- Latch handle, left side of a roof window's lid: locks it shut or 15 mm ajar. 20,000 a year.
- Datum: turning axis at the bracket's top face; -x outboard, z up.
- Turns on a tapered spindle, 11.9 mm across at z -8 and 11.4 mm at its end, z -30. A 15 mm washer and a screw keep it on.
- Bracket parts end at z -8: a notched ring, radius 11 to 14.5, and two stop ribs 2.8 mm beside the -x and -y axes, for a 90 degree turn.
- Holds a button, 9 x 8.2 x 11 mm, that slides 3.5 mm along x on a 5 mm coil spring; its tooth stands up into the ring.
- Frame ledge: 4 mm thick, tip at x -23. Underside z -31 when shut, z -46 when ajar.
- Loads: 185 N between ledge and handle; 100 N from a hand.
- Damp, -20 to 70 °C.

185 N on a short nose and a bearing on the spindle ask for a stiff plastic: PA6-GF30, injection moulded with two side cores.

The nose reaches 32 mm from the axis, so it overlaps the ledge by 9 mm. It has two slots 4.6 mm high, one for shut and one 15 mm lower for ajar. The tine between them is 10.4 mm thick and 16 mm wide, cored inside and chamfered: 185 N x 17 mm / 210 mm³ = 15 MPa. Its leading edge is a 3 mm ramp that draws the lid down onto its seal as the handle turns.

The grip points along -y when latched. It is 52 mm long and tapers from 16.4 mm at the turning axis to 13 mm, with a slot cored into it to keep the wall even.

Opposite the nose a guide, open toward the bracket, holds button and spring. A dog 5.5 mm wide runs between the stop ribs. The washer sits in a recess in the handle's foot.

The model, in FreeCAD:

```python
"""Handle left."""

from math import radians, sin, tan
import FreeCAD as App
import Part
from FreeCAD import Vector

DRAFT = 0.6
LEDGE = 88
WELL_A = 320
KEEPER_OUT = 12
KEEPER_T = 4
PANE = 2
LAND = 126
PAD_H = 9
HANDLE_X = 285
BRACKET_TOP = LAND - PANE - PAD_H
PLATE = 3
BRACKET_RIM = 8
RING_R = 15
SPINDLE_D = 12
SPINDLE_L = 30
PLAY = 0.2
HUB_R, HANDLE_TOP, GRIP_L, GRIP_D, GRIP_TIP_D = 10.5, -BRACKET_RIM - 0.3, 52, 17, 13
NOSE_L, NOSE_W, PRONG, SLOT, AIRING = 32, 16, 4, KEEPER_T + 0.6, 15
KEEPER_UNDER = LEDGE - KEEPER_T - BRACKET_TOP
HANDLE_FOOT = KEEPER_UNDER - AIRING - PRONG
STOP_W = 5.5
BUTTON_W = 9
BUTTON_H = 8.2
BUTTON_BACK = 10.9
BUTTON_TRAVEL = 3.5
SNOUT_L = 18
BUTTON_Z = HANDLE_TOP - BUTTON_H / 2
WASHER_D = 15

X, Y, Z = Vector(1, 0, 0), Vector(0, 1, 0), Vector(0, 0, 1)
PLANES = {
    "XY": App.Placement(),
    "YZ": App.Placement(Vector(), App.Rotation(Vector(1, 1, 1), 120)),  # x to y, y to z, z to x
}


def post(d, z0, z1):
    """A round boss or hole, d across at z0, drafted toward z1."""
    height = abs(z1 - z0)
    return Part.makeCone(d / 2, d / 2 - height * tan(radians(DRAFT)), height, Vector(0, 0, z0), Vector(0, 0, z1 - z0))


def drafted(corners, height, draft=DRAFT):
    """A prism on a convex outline, its corners counterclockwise, drafted toward its far end."""
    shrink = abs(height) * tan(radians(draft))
    count = len(corners)
    far = []
    for i, corner in enumerate(corners):
        before = (corner - corners[i - 1]).normalize()
        after = (corners[(i + 1) % count] - corner).normalize()
        far.append(corner + (after - before) * (shrink / before.cross(after).z) + Z * height)
    outlines = [corners, far]
    outlines += [[corners[i - 1], corners[i], far[i], far[i - 1]] for i in range(count)]
    faces = [Part.Face(Part.makePolygon(points + points[:1])) for points in outlines]
    return Part.Solid(Part.Shell(faces))


def drafted_round(centres, r, height, draft=DRAFT):
    """A prism on a rectangle with corners of radius r about these centres, drafted toward its far end."""
    far_r = r - abs(height) * tan(radians(draft))
    rise = Z * height
    sides = [X, Y, X * -1, Y * -1]
    faces, near_edges, far_edges = [], [], []
    for i, centre in enumerate(centres):
        following = centres[(i + 1) % 4]
        u, v = sides[i], sides[(i + 1) % 4]
        middle = (u + v).normalize()
        faces.append(Part.makeLine(centre + u * r, centre + rise + u * far_r).revolve(centre, Z, 90))
        faces.append(Part.Face(Part.makePolygon([
            centre + v * r, following + v * r, following + rise + v * far_r, centre + rise + v * far_r, centre + v * r])))
        for edges, a, b, radius in ((near_edges, centre, following, r),
                                    (far_edges, centre + rise, following + rise, far_r)):
            edges.append(Part.Arc(a + u * radius, a + middle * radius, a + v * radius).toShape())
            edges.append(Part.makeLine(a + v * radius, b + v * radius))
    faces += [Part.Face(Part.Wire(near_edges)), Part.Face(Part.Wire(far_edges))]
    return Part.Solid(Part.Shell(faces))


def block(length, width, z0, z1, x=0, y=0, r=0, draft=DRAFT, plane="XY"):
    """A rib, pad or pocket, of these sizes at z0, drafted toward z1."""
    a, b = length / 2 - r, width / 2 - r
    corners = [Vector(x + a, y + b, z0), Vector(x - a, y + b, z0), Vector(x - a, y - b, z0), Vector(x + a, y - b, z0)]
    if r:
        solid = drafted_round(corners, r, z1 - z0, draft)
    else:
        solid = drafted(corners, z1 - z0, draft)
    solid.Placement = PLANES[plane]
    return solid


def prong(top, bottom, lead_top, lead_bottom):
    """One tine of the handle's nose, with lead-ins on the side that meets the keeper first."""
    half, grow = NOSE_W / 2, (WELL_A - KEEPER_OUT - HANDLE_X) * tan(radians(DRAFT))
    solid = drafted([
        Vector(-half, bottom - grow, 0), Vector(1, bottom - grow, 0), Vector(half, bottom + lead_bottom, 0),
        Vector(half, top - lead_top, 0), Vector(0, top + grow, 0), Vector(-half, top + grow, 0)], NOSE_L)
    solid.Placement = PLANES["YZ"]
    return solid


def make_handle_right():
    """Drawn latched. The upper slot holds the dome shut, the lower one ajar."""
    upper, lower, grip_z = KEEPER_UNDER + SLOT, KEEPER_UNDER - AIRING, HANDLE_FOOT + GRIP_D / 2
    channel = BUTTON_BACK - BUTTON_TRAVEL
    # the seam runs down the button's side, clear of the nose and the grip
    hub = Part.Face(Part.makePolygon([
        Vector(0, 0, HANDLE_TOP), Vector(0, 0, HANDLE_FOOT), Vector(1 - HUB_R, 0, HANDLE_FOOT),
        Vector(-HUB_R, 0, HANDLE_FOOT + 1), Vector(-HUB_R, 0, HANDLE_TOP - 4),
        Vector(0.5 - RING_R, 0, HANDLE_TOP - 2), Vector(0.5 - RING_R, 0, HANDLE_TOP),
        Vector(0, 0, HANDLE_TOP)])).revolve(Vector(0, 0, 0), Z, 360)
    tip_r = GRIP_TIP_D / 2
    bulge = tip_r * sin(radians(45))
    end = Vector(0, -GRIP_L, grip_z)
    shoulder = Vector(tip_r, tip_r - GRIP_L, grip_z)
    sides = Part.makePolygon([end, Vector(0, 0, grip_z), Vector(GRIP_D / 2 - 0.3, 0, grip_z), shoulder])
    tip = Part.Arc(shoulder, Vector(bulge, tip_r - GRIP_L - bulge, grip_z), end).toShape()
    grip = Part.Face(Part.Wire(sides.Edges + [tip])).revolve(Vector(0, 0, grip_z), Y, 360)
    guide = block(BUTTON_W + 5, BUTTON_H + 2.5, 0, -SNOUT_L, 0, BUTTON_Z - 1.25, r=1.5, plane="YZ")
    guide = guide.cut(Part.makeBox(8, 20, 20, Vector(-7, -10, -20)))  # starts inside the hub, below its top
    return (
        hub.fuse(grip)
        .cut(block(GRIP_L - HUB_R - 5, 7, GRIP_D / 2, -4, -(GRIP_L + HUB_R) / 2 + 1, grip_z, r=3, draft=2, plane="YZ"))
        .fuse(prong(upper + PRONG - 0.5, upper, 0.2, 1))
        .fuse(prong(KEEPER_UNDER, lower + SLOT, 3, 1.5))
        .fuse(prong(lower, HANDLE_FOOT + 0.3, 1.5, 0.2))
        .fuse(block(3.5, upper - lower + 2, 0, WELL_A - KEEPER_OUT - HANDLE_X - 2, -2, (upper + lower) / 2, plane="YZ"))  # web behind the slots
        .cut(block(8, 4, NOSE_L, HUB_R + 1, -1.2, (KEEPER_UNDER + lower + SLOT) / 2 - 0.3, r=1, plane="YZ"))
        .fuse(guide)  # the button's guide
        .cut(block(SNOUT_L, BUTTON_W + 2 * PLAY, HANDLE_TOP, HANDLE_TOP - BUTTON_H - 0.05, -channel - SNOUT_L / 2 + 0.04))
        .fuse(block(3.8, STOP_W, HANDLE_TOP, -PLATE - 1, SPINDLE_D / 2 + 2.4))  # runs between the bracket's stop ribs
        .cut(post(SPINDLE_D + 1.5 * PLAY, HANDLE_TOP, HANDLE_FOOT))
        .cut(post(WASHER_D + 1.2, HANDLE_FOOT, -SPINDLE_L + 0.05))
    )


result = make_handle_right().mirror(Vector(0, 0, 0), X)
Part.show(result)
```
